Upper housing of a round cleaning robot; 60,000 a year. Datum: body centre at floor level, y to the rear, bearings from the front.

- Meet the lower body at z 18, radius 149.7, behind y 5 to 14.
- Take ten 2.9 mm screws from below, arriving at z 32, at (±51.5, −121), (±100.3, −58.4), (±133, 12.3), (±105.7, 81), (−65.5, 14), (58, 19.2).
- Carry a glued 280 mm cover at z 68. Its three pegs, 4.1 mm across and 2 mm long, enter the screw bosses from above at (51.5, −121), (−105.7, 81) and (58, 19.2).
- Clear the front bumper's lip, radius 139.6, which moves 3.5 mm rearward and 2.5 mm to each side, at most 3.55 mm in all.
- Clear the sensor carrier under the deck's front edge, top z 50.
- Leave room for a bin behind bearings ±133°, up to z 60, and for 26 × 13.5 grilles at ±125.5°.
- Hold the bin's two hooks (rear faces y 135.4, |x| 10.5 to 19, tops z 62.4) against 19 N rearward.
- Clear wheel arches up to z 66.4 at (±97, 18).
- Seat a 73 × 8 rocking key strip at the centre and its board, top face z 61.5, screws at (±19.5, ±10.5).

The shell is one ABS injection moulding, because catch, bosses and key seats then cost no assembly. The deck is 3 mm thick and the rear wall about 2.9. In front there is no outer wall: the deck ends about 4 mm inside the bumper's lip, and a skirt hangs near its edge to z 52.

The screw bosses hang 33 mm below the ceiling. They are 6.4 mm across at the tip and cored from above, to avoid thick plastic; the cover hides the holes. Ribs 3 mm deep stiffen the deck.

The hooks' catch is a 40 × 2.2 mm plate that ends at z 60.4. With 19 N acting 3.8 mm below the ceiling, it sees 72 / 32 = 2.2 MPa. Over the wheel arches the deck is hollowed to 1.2 mm, which leaves 0.4 mm of clearance there.

The model, in CadQuery:

```python
"""Top shell."""

from math import asin, cos, degrees, radians, sin, sqrt, tan
import cadquery as cq

SIDES = (1, -1)
WALL, DRAFT, FINE = 2, 1, 0.6  # moulded wall; draft on walls, and on ribs and deep pockets
PILOT = {2.2: 1.75, 2.6: 2.1, 2.9: 2.3}  # cored holes for thread-forming screws
RIM = 149.7
SEAM = 18
LEDGE_R = 139
GAP_LINE = ((126, 5), (152, 13.8))  # front edge of the fixed rear body
DECK_R, DECK_Z, RING_Z, CEILING = 135.6, 68, 67.6, 65
KEY = (73, 8)
WELLS = [(s * x, y) for x, y in ((51.5, -121), (100.3, -58.4), (133, 12.3), (105.7, 81)) for s in SIDES] + [(-65.5, 14), (58, 19.2)]
WELL_TOP = 32
GRILLE_AT = 125.5
GRILLE = (26, 13.5)
DECK_RIBS = [((75, -110), (75, 57.5)), ((40, -50), (40, 57.5)), ((0, -50), (124, -50)), ((0, 36), (75, 36))]
CARRIER_Z = (34.7, 50)
TYRE_D = 62
WHEEL_WELL = (86.5, 108, 122, -23.8, 39, 51.5)  # x inboard, at the step, outboard; y front, at the step, rear
PIVOT_Y = -29.5
PIVOT_Z = 35
CENTRES = 16  # of each gear stage
ARM = 3 * CENTRES
ARM_REST = degrees(asin((TYRE_D / 2 - PIVOT_Z) / ARM))
AXLE_Y, AXLE_Z = PIVOT_Y + ARM * cos(radians(ARM_REST)), TYRE_D / 2
ARCH_R = 33.7
ARCH_WALL = 1.7
HOOD_TOP = AXLE_Z + ARCH_R + ARCH_WALL
WING_AT = 133
BIN_TOP = 60
PRONG_X, PRONG_Y, PRONG_T = (10.5, 19), (129.6, 135.6), 2.2  # the latch's two prongs, each a web and a back plate
BOARD_T = 1.6
KEY_BOARD_Z = 59.9
KEY_X = 19.5
KEY_AXIS = 66.8
KEY_HOLES = [(s * KEY_X, y) for y in (-10.5, 10.5) for s in SIDES]


def polar(r, bearing):
    return r * sin(radians(bearing)), -r * cos(radians(bearing))


def paired(half):
    """The corners of one half, followed by those of the half mirrored in x."""
    return [*half, *[(-c[0], *c[1:]) for c in reversed(half)]]


def outline(*corners):
    """A polygon of corners (x, y), or (x, y, radius) where it is rounded."""
    sketch = cq.Sketch().polygon([c[:2] for c in (*corners, corners[0])])
    for x, y, *radius in corners:
        if radius and radius[0]:
            sketch = sketch.reset().vertices(cq.selectors.NearestToPointSelector((x, y, 0))).fillet(radius[0])
    return sketch.reset()


def rect(x0, y0, x1, y1, r=0):
    return outline((x0, y0, r), (x1, y0, r), (x1, y1, r), (x0, y1, r))


def both(x0, y0, x1, y1, r=0):
    """A rectangle and its mirror image in x."""
    return [rect(x0, y0, x1, y1, r), rect(-x1, y0, -x0, y1, r)]


def prism(sketches, z0, z1, angle=0):
    """The sketches, laid at z0 and extruded to z1; they narrow on the way by the draft angle."""
    return cq.Workplane("XY", origin=(0, 0, z0)).placeSketch(*sketches).extrude(z1 - z0, taper=angle)


def pins(places, d, z0, z1):
    return cq.Workplane("XY", origin=(0, 0, z0)).pushPoints(places).circle(d / 2).extrude(z1 - z0)


def cones(places, d, z0, z1, angle):
    """Round pins, d across at z0, that narrow towards z1 by the draft angle."""
    height = abs(z1 - z0)
    cone = cq.Solid.makeCone(
        d / 2, d / 2 - height * tan(radians(angle)), height,
        cq.Vector(0, 0, z0), cq.Vector(0, 0, 1 if z1 > z0 else -1),
    )
    return cq.Workplane("XY").pushPoints(places).eachpoint(lambda loc: cone.moved(loc))


def posts(places, d, top, foot):
    """Bosses that are d across at their free end and widen to the foot; here they hang, so "top" is the lower end."""
    return cones(places, d, top, foot, -FINE)


def turned(*corners):
    """A profile of (r, z), revolved about z; its seam lies at the rear."""
    return cq.Workplane("YZ").placeSketch(outline(*corners)).revolve(360, (0, 0, 0), (0, 1, 0))


def sector(r0, r1, spans, z0, z1, angle):
    """The part of a ring within the spans of bearings, each below 180 degrees; it narrows from z0 to z1."""
    inset = abs(z1 - z0) * tan(radians(angle))
    ring = turned((r0, z0), (r1, z0), (r1 - inset, z1), (r0 + inset, z1))
    wedges = cq.Workplane("XY")
    for a0, a1 in spans:
        wedges = wedges.union(prism([outline((0, 0), polar(3 * r1, a0), polar(3 * r1, a1))], z0, z1, angle))
    return ring.intersect(wedges)


def rear_plan(inset=0):
    (x0, y0), (x1, y1) = GAP_LINE
    return outline(*paired([(x0, y0 + inset), (x1, y1 + inset), (x1, 160)]))


def rim_at(z):
    return RIM - (z - SEAM) * tan(radians(DRAFT))


def hull_profile(t, foot):
    return (rim_at(foot) - 1.1 * t, foot), (rim_at(63) - 1.1 * t, 63.3 - 0.6 * t, 4.2 - t), (141 - 0.25 * t, RING_Z - t, 5 - t)


def hull(t, foot):
    """The drum with its chamfered shoulder, or the room t inside it."""
    return turned((0, foot), *hull_profile(t, foot), (0, RING_Z - t))


def shell_plan():
    return prism([rear_plan()], SEAM, DECK_Z, FINE).union(cones([(0, 0)], 2 * DECK_R + 1, SEAM, DECK_Z, FINE))


def bin_notch():
    return sector(144, 158, [(WING_AT, 360 - WING_AT)], SEAM - 1, BIN_TOP + 0.4, FINE)


def grille_plan(play=0):
    return outline(*paired([(GRILLE[0] / 2 + play, 0), (GRILLE[0] / 2 - 0.7 + play, GRILLE[1] + play, 1.5)]))


def grille_notch(bearing):
    return (
        cq.Workplane("XZ", origin=(0, -144, SEAM))
        .placeSketch(grille_plan(0.15))
        .extrude(10)
        .rotate((0, 0, 0), (0, 0, 1), bearing)
    )


skin = RING_Z - CEILING
room = prism([rear_plan(WALL)], SEAM - 1, DECK_Z, FINE).union(
    prism([rect(-LEDGE_R - 0.8, -150, LEDGE_R + 0.8, 20)], SEAM - 1, DECK_Z, FINE)
)
body = (
    hull(0, SEAM)
    .intersect(shell_plan())
    .union(pins([(0, 0)], 2 * DECK_R - 0.2, RING_Z - 1, DECK_Z))
    .cut(hull(skin, SEAM - 1).intersect(room))
    .cut(bin_notch())
    .cut(grille_notch(GRILLE_AT))
    .cut(grille_notch(-GRILLE_AT))
)

# Bosses, front skirt, ribs over the bin, the latch's catch with its runners, the keys' seats, room for the wheel arches
deck_ribs = [r for a, b in DECK_RIBS for r in both(a[0] - 0.7, a[1] - 0.7, b[0] + 0.7, b[1] + 0.7)]
bin_ribs = [rect(x - 0.7, 58, x + 0.7, sqrt(138 ** 2 - x * x)) for x in (-70, -32, 32, 70)] + [rect(-80, 57, 80, 58.4)]
catch = (
    prism([rect(-PRONG_X[1] - 1, PRONG_Y[1] - 0.2, PRONG_X[1] + 1, PRONG_Y[1] + 2)], CEILING + 1, BIN_TOP + 0.4, FINE)
    .union(prism(both(PRONG_X[0], PRONG_Y[1], PRONG_X[0] + PRONG_T, RIM), CEILING + 1, BIN_TOP + 0.4, FINE))
    .intersect(hull(1, SEAM))
)
arches = both(WHEEL_WELL[0] - 2.5, AXLE_Y - 14, WHEEL_WELL[1] + 2.5, AXLE_Y + 14, 2)
key_seats = [rect(-2.6, y, 2.6, y + 3.7) for y in (-9.5, 5.8)]
body = (
    body.union(posts(WELLS, 6.4, WELL_TOP, CEILING + 1))
    .union(posts(KEY_HOLES, 4.8, KEY_BOARD_Z + BOARD_T, CEILING + 1))
    .union(sector(DECK_R - 2.7, DECK_R - 0.4, [(-93, 5), (-5, 93)], CEILING + 1, CARRIER_Z[1] + 2, DRAFT))
    .union(prism(deck_ribs, CEILING + 1, CEILING - 3, FINE))
    .union(prism(bin_ribs, CEILING + 1, BIN_TOP + 0.4, FINE))
    .union(catch)
    .cut(prism(arches, CEILING - 0.1, HOOD_TOP + 0.4, 10))
    .union(prism(key_seats, CEILING + 1, CEILING - 1.2))
)

key_slot = cq.Workplane("XY", origin=(0, 0, CEILING - 2)).slot2D(KEY[0] + 4.4, KEY[1] + 3.6).extrude(DECK_Z - CEILING + 2)
axis_low, axis_high = KEY_AXIS + 0.1, DECK_Z + 2
key_axle = (
    cq.Workplane("XZ", origin=(0, 0, (axis_low + axis_high) / 2))
    .slot2D(axis_high - axis_low + 2.2, 2.2, 90)
    .extrude(8.3, both=True)
)
body = (
    body.cut(key_slot)
    .cut(key_axle)
    .cut(cones(WELLS, 4.4, DECK_Z, WELL_TOP + 10, FINE))
    .cut(pins(WELLS, PILOT[2.9], WELL_TOP, WELL_TOP + 11))
    .cut(pins(KEY_HOLES, PILOT[2.2], KEY_BOARD_Z, DECK_Z))
)

result = body
```
